- Body of a wafer shipping box, open at the front. Datum: plane z = 0 under the box, wafer axis at x = y = 0, front toward -y.
- 25 wafers, 300 x 0.775 mm, rest at z = 44 and every 10 mm above, with 1 mm free round them. The door pushes each 3.5 mm back with about 4 N. There its middle must sit 2.5 mm above its rest plane, held up and sideways.
- Door: 365 x 307, corners R21, face at y = -166, middle at z = 166.5. Seal and stop land 32 behind the face. Frame outside: 387 x 329.
- Four latch tips, 17.5 wide, at x ±129, pass the door's top and bottom edges by 7.5, their fronts 6.3 behind its face; up to 310 N each in a drop.
- Base plate (underside z = 17) and hoist flange (floor z = 319 to 322), both 3 thick, slide 21 forward to lock. Slots: x ±38; y -65 and 45 below, -14 and 34 above. Hoist: 90 N, with the load's centre about 14 in front of the wafer axis.
- Conveyors at z = 2; fork pins at x ±186.
- Contents visible; washed; 70 °C; 100,000 a year.

Contents must show and the body must stay stiff at 70 °C, so it is clear PC, injection moulded in one piece with 3.5 mm walls. A separate rack would add its own fit to the slot heights.

The core leaves through the front. Roof and base therefore have 0.6 degrees of draft, and the shelves thicken from 1.1 mm in front to 3.3 mm at the back. Each wafer rests on two level lands, one a side, only 0.5 mm wide.

Four fins behind the wafers, at x ±45 and ±100, carry V grooves with 55 degree flanks. The lower flanks run on below the shelf plane, so a pushed wafer climbs them and slides back when released.

Base plate and flange slide under four hooks each. At 90 N the front roof hooks, being close to the load's centre, take about 45 N each. At the lip's tip that acts 8.4 mm from the middle of a stem of 15.7 x 2.8 mm: about 19 MPa. Three long ribs a side spread that pull to frame and back wall.

The latch pockets are windows in the frame wall, outside the seal. The conveyor rails thin toward the back for draft.

The part in CadQuery (millimetres):

```python
"""Shell. One moulding: tub, door frame, shelves, rear grooves, conveyor rails, hooks and roof ribs."""

from math import asin, atan2, cos, degrees, hypot, radians, sqrt, tan
import cadquery as cq

WALL, SHEET, DRAFT, PLAY = 3.5, 3, 0.6, 0.3  # shell wall, other walls, draft of deep walls, running play
FACE = 166
MID = 166.5
WAFER_R, SLOTS, PITCH, FIRST, SET_DOWN_R = 150, 25, 10, 44, 152  # SEMI M31 wafer slots and the robot's room
STEP, FRAME_W, FRAME_GAP = 32, 11, 0.5  # depth of the seal step; SEMI M31 frame, 387 x 329
LEAD_IN = 1.5  # chamfers on the frame's mouth and on the door's back flange
FRAME_RIBS_X, FRAME_RIBS_Z = (18.5, 60), (20, 60)
POCKET_RIB = 17  # open pockets between straight ribs, which the slides can draw
ROOM_H, BACK = 139, 156.5  # half height of the room at the step; inside of the back wall
ROOM = [(168, -145), (167.5, -100), (153.7, -78), (152.5, 52), (141.5, 68), (141, 114), (106, BACK)]  # half plan
SHELF_TIP, SHELF_ROOT, SHELF_FRONT, SHELF_BACK, LAND_X = 143, 156, -46, 72, 146
COMBS, FLANK, SEAT = (45, 100), 55, 3.5  # rear V grooves, into which the door pushes the wafers back by SEAT
WEBS = (27, 81)  # brace the outer combs, above and below the middle
RAIL_IN, RAIL_OUT, RAIL_END, RAIL_T, RAIL_WEB, FORK_X, FORK_D = 175, 193.5, 97, 4.4, 38, 186, 8
RAIL_TAPER = 2.5  # the conveyor rails thin toward the back, for draft
LUG_X = 38
LUG_L = 16
LIP = 7
LUG_TAPER = 0.16
BASE_LUGS, ROOF_LUGS = (-65, 45), (-14, 34)
ROOF_RIBS, ROOF_CROSS, ROOF_END = (47, 60, 80), -56, 148  # carry the hoist's pull to frame and back wall
SOLE = 2
PLATE_Z = 17
NECK_Z = 322
DOOR_W, DOOR_H, DOOR_R = 365, 307, 21  # SEMI E62
KEY_X = 129
TIP_W = 17.5
NOSE_Z = 6.3
LIFT = MID - FIRST - PITCH * (SLOTS - 1) / 2  # V roots over the shelves: centred on the door, which so fits either way up
DOOR_PLANE = cq.Plane((0, -FACE, MID), (1, 0, 0), (0, -1, 0))
SIDES = (1, -1)


def both(points):
    """A half outline and its mirror image across x = 0."""
    return points + [(-x, y) for x, y in reversed(points) if x]


def four(x, y):
    return [(i * x, j * y) for i in SIDES for j in SIDES]


def door_outline(plane, grow=0):
    """The door's rounded outline, grown outward."""
    return cq.Workplane(plane).rect(DOOR_W - 2 * DOOR_R, DOOR_H - 2 * DOOR_R).offset2D(DOOR_R + grow)


def ring(section):
    """A section (in from the edge, z) swept round the door's outline."""
    profile = cq.Workplane("YZ").polyline([(DOOR_H / 2 - u, z) for u, z in section]).close()
    return profile.sweep(door_outline("XY"), transition="transformed")


def frustum(start, end):
    """A drafted block between two level rectangles, each (x0, x1, y0, y1, z)."""
    (x0, x1, y0, y1, z0), (u0, u1, v0, v1, z1) = sorted([(*sorted(r[:2]), *sorted(r[2:4]), r[4]) for r in (start, end)], key=lambda r: r[4])
    return cq.Workplane("XZ", origin=(x0, y1, z0)).wedge(
        x1 - x0, z1 - z0, y1 - y0, u0 - x0, y1 - v1, u1 - x0, y1 - v0, centered=False
    )


def block(x0, x1, y0, y1, z0, z1, draft=1):
    """A rib, boss or pocket that narrows from z0 to z1."""
    d = abs(z1 - z0) * tan(radians(draft))
    (x0, x1), (y0, y1) = sorted((x0, x1)), sorted((y0, y1))
    return frustum((x0, x1, y0, y1, z0), (x0 + d, x1 - d, y0 + d, y1 - d, z1))


def half_height(y):
    return ROOM_H - (y + FACE - STEP) * tan(radians(DRAFT))


def tub(grow):
    """The room for the wafers, or with grow = WALL the outside of the shell."""
    front = ROOM[0][1]
    plan = cq.Face.makeFromWires(cq.Wire.makePolygon(both(ROOM), close=True))
    plan = plan.fillet2D(14, [v for v in plan.Vertices() if v.Y > front + 1]).outerWire()
    if grow:
        plan = plan.offset2D(grow, "intersection")[0]
    side = [(j * FACE, MID + i * (half_height(j * FACE) + grow)) for i, j in ((-1, -1), (-1, 1), (1, 1), (1, -1))]
    body = (
        cq.Workplane().add(plan).toPending().extrude(2 * MID)
        .intersect(cq.Workplane("YZ").polyline(side).close().extrude(200, both=True))
    )
    body = (
        body.edges()
        .filter(lambda e: abs(e.Center().z - MID) > 100 and e.Center().y > front + 1)
        .fillet(6.5 + grow)
    )
    if grow:
        body = body.cut(cq.Workplane("XZ", origin=(0, STEP + 1 - FACE, MID)).rect(500, 500).extrude(50))
    return body


def shelf():
    """A tapered shelf with a narrow, level land for the wafer at z = 0."""
    sections = [
        cq.Wire.makePolygon([(tip, y, bottom), (SHELF_ROOT, y, bottom), (SHELF_ROOT, y, top), (tip, y, top)], close=True)
        for y, tip, top, bottom in ((SHELF_FRONT, SHELF_TIP + 1.2, -0.9, -2), (SHELF_BACK, SHELF_TIP, 0.2, -3.1))
    ]
    land = (
        cq.Workplane("YZ", origin=(LAND_X, 0, 0))
        .polyline([(SHELF_FRONT + 2, -1.2), (SHELF_BACK - 10, -1.2), (SHELF_BACK - 10, 0), (SHELF_FRONT + 10, 0)])
        .close()
        .extrude(0.5)
    )
    return cq.Workplane(obj=cq.Solid.makeLoft(sections, True)).union(land)


def comb(x):
    """A fin from base to roof with a V groove along each seated wafer's edge. The teeth stay outside the robot's room;
    the lower flanks run on under the shelves' level, so that the wafers climb them and slide back."""
    angle, slope, root = asin(x / WAFER_R), tan(radians(FLANK)), WAFER_R + 0.2
    tooth, foot = SET_DOWN_R - SEAT * cos(angle), LIFT + 0.8
    groove = [(tooth, -PITCH / 2), (root - foot / slope, -foot), (root, 0), (tooth, (root - tooth) * slope)]
    teeth = [(r, z + FIRST + LIFT + k * PITCH) for k in range(SLOTS) for r, z in groove]
    rack = (
        cq.Workplane("YZ")
        .polyline([(tooth, 0), *teeth, (tooth, 2 * MID), (2 * BACK, 2 * MID), (2 * BACK, 0)])
        .close()
        .extrude(x / 2, both=True)
        .rotate((0, 0, 0), (0, 0, 1), -degrees(angle))
        .translate((0, SEAT, 0))
    )
    fin = block(x - 1.7, x + 1.7, 0, 2 * MID, -BACK - 2, 10 - WAFER_R * cos(angle), DRAFT)
    return rack.intersect(fin.rotate((0, 0, 0), (1, 0, 0), 90))


def roof_ribs():
    """One side's ribs on the roof: long ones, on which the robotic flange slides, tied across at its hooks and in front of it."""
    root, top = MID + half_height(0), NECK_Z - SHEET
    ribs = [frustum((x - 1.3, x + 1.3, STEP + 2 - FACE, ROOF_END, root), (x - 1.1, x + 1.1, STEP + 2 - FACE, ROOF_END - 15, top)) for x in ROOF_RIBS]
    ties = [(-1, ROOF_CROSS), *[(LUG_X + 1, y) for y in ROOF_LUGS]]
    return ribs + [block(x, ROOF_RIBS[-1], y - 1.3, y + 1.3, root, top - 0.5) for x, y in ties]


def conveyor_rail():
    """A level running face with a fork pin hole, on a slanted web."""
    sections = []
    for y, taper in ((-FACE, 0), (RAIL_END, RAIL_TAPER)):
        t, edge, root = RAIL_T - taper, RAIL_OUT - taper, RAIL_IN - RAIL_WEB
        points = [(RAIL_IN, SOLE), (edge, SOLE), (edge, SOLE + t), (RAIL_IN + 0.4 * t, SOLE + t),
                  (root + 1.4 * t, SOLE + RAIL_WEB), (root, SOLE + RAIL_WEB)]
        sections.append(cq.Wire.makePolygon([(x, y, z) for x, z in points], close=True))
    # the rail's end bends inward, tangent to its outer edge
    x0, y0, x1, y1 = RAIL_OUT - 2, RAIL_END - 45, RAIL_IN + 2, RAIL_END
    half_chord, turn = hypot(x0 - x1, y1 - y0) / 2, atan2(x0 - x1, y1 - y0)
    cutter = (
        cq.Workplane()
        .moveTo(x0, y0)
        .threePointArc((x0 - half_chord * tan(turn / 2), y0 + half_chord), (x1, y1))
        .lineTo(RAIL_OUT + 5, y1)
        .lineTo(RAIL_OUT + 5, y0)
        .close()
        .moveTo(FORK_X, 0)
        .circle(FORK_D / 2)
        .extrude(10)
    )
    return cq.Workplane(obj=cq.Solid.makeLoft(sections, True)).cut(cutter)


def lugs(rows, level):
    """Hooks under which the coupling plate or the robotic flange slides; their throats open toward the back."""
    part = cq.Workplane()
    for k, y in enumerate(rows):
        lug = block(LUG_X - LIP, LUG_X + SHEET, y - LUG_L / 2, y + LUG_L / 2, 28, level - SHEET, DRAFT)
        throat = [(0, LUG_X + j * LUG_TAPER, level - j * LUG_TAPER, 30, -y - (j - k - 0.5) * LUG_L) for j in (k, k + 1)]
        part = part.union(lug.cut(frustum(*throat).rotate((0, 0, 0), (1, 0, 0), 90)))
    return part


def pockets():
    """Four windows in the frame, whose front walls take the latch tips."""
    nose, w = NOSE_Z - FACE, TIP_W / 2 + 2
    return [block(x - w, x + w, nose - 0.13, nose + 12, MID + 1.05 * z, MID + z) for x, z in four(KEY_X, DOOR_H / 2)]


def frame_rib():
    sections = []
    for z, root, high in ((-2, 1.5, FRAME_W - PLAY), (-STEP - 2, 1.1, FRAME_W - 3)):
        points = both([(root, 2), (root - 0.02 * (high - 2), high)])
        sections.append(cq.Wire.makePolygon([(x, y, z) for x, y in points], close=True))
    return cq.Solid.makeLoft(sections, True)


def rim_places(xs, ys):
    """Places on the door's outline, y pointing out: along top and bottom, along the sides, and at the corners."""

    def place(x, y, angle, along, out):
        return cq.Location((x, y, 0), (0, 0, 1), angle) * cq.Location((along, out, 0))

    across = [place(0, 0, a, s * x, DOOR_H / 2) for a in (0, 180) for x in xs for s in SIDES]
    down = [place(0, 0, a, s * y, DOOR_W / 2) for a in (90, 270) for y in ys for s in SIDES]
    corners = [place(i * (DOOR_W / 2 - DOOR_R), j * (DOOR_H / 2 - DOOR_R), degrees(atan2(-i, j)), 0, DOOR_R) for i, j in four(1, 1)]
    return across + down + corners


gap = -FRAME_GAP

# shelves and rear grooves
one_shelf = shelf().val()
shelves = (
    cq.Workplane()
    .pushPoints([(0, 0, FIRST + k * PITCH) for k in range(SLOTS)])
    .eachpoint(lambda loc: one_shelf.moved(loc))
)
fittings = cq.Workplane().union(shelves)
for x in COMBS:
    fittings = fittings.union(comb(x))
web = block(COMBS[1], SHELF_ROOT, -1.4, 1.4, -BACK - 2, -SEAT - 6 - sqrt(WAFER_R**2 - COMBS[1] ** 2), DRAFT)
web = web.rotate((0, 0, 0), (1, 0, 0), 90)
for z in WEBS:
    for s in SIDES:
        fittings = fittings.union(web.translate((0, 0, MID + s * z)))
fittings = fittings.intersect(tub(1)).mirror("YZ", union=True)

# sealing face, wall and step, with ribs behind
one_rib = frame_rib()
frame_ribs = (
    cq.Workplane()
    .pushPoints(rim_places((*FRAME_RIBS_X, KEY_X - POCKET_RIB, KEY_X + POCKET_RIB), FRAME_RIBS_Z))
    .eachpoint(lambda loc: one_rib.moved(loc))
)
frame = ring([(gap - LEAD_IN, 0), (gap, -2.5), (gap + 0.35, -STEP), (17, -STEP), (17, -STEP - WALL), (gap + 0.35 - WALL, -STEP - WALL),
              (gap - WALL, -WALL), (-FRAME_W, -2.8), (-FRAME_W, 0)]).union(frame_ribs)

part = (
    conveyor_rail()
    .union(lugs(BASE_LUGS, PLATE_Z))
    .union(lugs(ROOF_LUGS, 2 * MID - NECK_Z).mirror("XY", (0, 0, MID)))
)
for rib in roof_ribs():
    part = part.union(rib)
part = (
    part.mirror("YZ", union=True)
    .cut(door_outline(DOOR_PLANE, 2.5).extrude(-STEP - 1))
    .union(tub(WALL))
    .union(frame.val().moved(cq.Location(DOOR_PLANE)))
    .cut(tub(0))
)
for pocket in pockets():
    part = part.cut(pocket)

result = part.union(fittings)
```
